The cast side of a robot's base has a window about 170 mm wide, in whose upper half cables plug in. The lower 73 mm of the window is to be closed by a plate on the outside, while the part above stays open for the plugs.

The casting offers five M5 threads, 9.5 mm deep. Seen from outside, with the lower left one as datum, they lie at (0, 0), (91, 0), (182, 0), (0, 74) and (182, 74) mm. The window's lower edge is 8 mm above the datum, and its corners have a radius of 15 mm. Left of the window the casting has a round opening, 110 mm across and centred at (-58, -9) mm. The plate carries no load and holds no pressure, but overspray is wiped off it with solvent. Yearly need: 300.

Nothing loads this plate, so it only has to stay flat and stand up to wiping. It is laser-cut from 1.9 mm stainless steel 304 and tumbled, which takes the burr off its edges. No paint is needed.

It measures 196 by 88 mm, with 5 mm corners. That puts every screw 7 mm from the edge and covers the casting on three sides of the window. The upper edge crosses the open window just below the plugs.

Three screws hold the lower edge and two the upper corners. A sixth, in the middle of the upper edge, would find no metal behind it. The plate is stiff enough to span those 182 mm by itself.

The holes are 5.5 mm, so the M5 screws find their threads even if the casting's are slightly off.

The lower left hole lies 8 mm to the right of the datum. A thread at the datum itself leaves only 1.3 mm of metal toward the round opening, and a cast edge may stray by as much, so the thread can break out. The casting's designer is therefore asked to move that thread to (8, 0) mm, where over 8 mm of metal is left toward either opening. The plate fits only a casting with the moved thread. The plate's edge hangs about 3 mm over the round opening, which does no harm.

The model, in FreeCAD:

```python
"""Window plate, seen from outside, with its back on z = 0. The brief's datum lies at (30, 210), and the lower left hole 8 to its right."""

import FreeCAD as App
import Part
from FreeCAD import Vector

CLEARANCE = {3: 3.4, 4: 4.5, 5: 5.5, 6: 6.6, 8: 9, 10: 11, 12: 13.5, 20: 22}
BOX_T = 1.9
WINDOW_PLATE, WINDOW_SCREWS = (23, 203, 219, 291, 5), [(38, 210), (121, 210), (212, 210), (30, 284), (212, 284)]  # closes the window under the plugs


def oblong(x0, y0, x1, y1, r):
    """The outline of a rectangle with round corners."""
    up = Vector(0, 0, 1)
    return Part.Wire([
        Part.makeLine(Vector(x0 + r, y0, 0), Vector(x1 - r, y0, 0)),
        Part.makeCircle(r, Vector(x1 - r, y0 + r, 0), up, 270, 360),
        Part.makeLine(Vector(x1, y0 + r, 0), Vector(x1, y1 - r, 0)),
        Part.makeCircle(r, Vector(x1 - r, y1 - r, 0), up, 0, 90),
        Part.makeLine(Vector(x1 - r, y1, 0), Vector(x0 + r, y1, 0)),
        Part.makeCircle(r, Vector(x0 + r, y1 - r, 0), up, 90, 180),
        Part.makeLine(Vector(x0, y1 - r, 0), Vector(x0, y0 + r, 0)),
        Part.makeCircle(r, Vector(x0 + r, y0 + r, 0), up, 180, 270),
    ])


def plate(shape, thick):
    """Extrudes a flat blank."""
    return Part.Face(shape).extrude(Vector(0, 0, thick))


WINDOW_PLATE_CUTS = [Part.makeCylinder(CLEARANCE[5] / 2, BOX_T + 2, Vector(x, y, -1)) for x, y in WINDOW_SCREWS]

part = plate(oblong(*WINDOW_PLATE), BOX_T)
result = part.cut(WINDOW_PLATE_CUTS)
Part.show(result)
```
